Inside a closed, ball-shaped robot, a video processor gives off 0.6 W under a thin metal can. This part sits on the can's flat roof, 20 mm square, and passes the heat to the still air above the board. From the roof's centre, round posts begin 14.5 mm to either side, a speaker plug begins 12 mm to the left, centred 7 mm back, two tall receivers stand 11.8 mm behind, and an upright board 13 mm in front. A plastic deck lies 16.5 mm above the roof. Nothing loads the part but its own weight and the knocks of a robot that pets tip over, so it should be light. It is wanted 150,000 times a year.

Still air takes about 10 W/m²K, so area counts. The can's roof alone, 4 cm², would run 150 K hotter than the air. I fold a strip of sheet into a channel 22 mm wide, 18 mm long and 8 mm high, which offers about 10 cm² to the air. At 24 mm one fin would meet the speaker plug with no gap: the plug goes in after the channel, and a fold or a placing that is slightly off would block it. The 22 mm width leaves 1 mm beside the plug. If all 0.6 W went from the channel to the air, the rise would be 60 K. The board takes a share, so the true figure should be lower; it is to be tested.

The channel opens upward, so the warm air can rise freely from between its two fins. Its flat base covers most of the can's roof.

Aluminium 5052 conducts well and bends without cracking at an inside radius of one thickness, 0.6 mm. An extruded sink with more fins would be heavier and need sawing. This is one blank and two folds.

CAD program (CadQuery, mm):

```python
"""Heat spreader."""

import cadquery as cq

SPREADER_W, SPREADER_L, SPREADER_H, SPREADER_T = 22, 18, 8, 0.6  # the width leaves 1 mm beside the speaker plug
wide = SPREADER_W
high = SPREADER_H
t = SPREADER_T
long = SPREADER_L

channel = (
    cq.Workplane("XY")
    .box(wide - 2 * t, 2 * long, high, centered=(True, True, False))
    .edges("|Y and <Z")
    .fillet(t)
    .translate((0, 0, t))
)

result = (
    cq.Workplane("XY")
    .box(wide, long, high, centered=(True, True, False))
    .edges("|Y and <Z")
    .fillet(2 * t)
    .cut(channel)
)
```
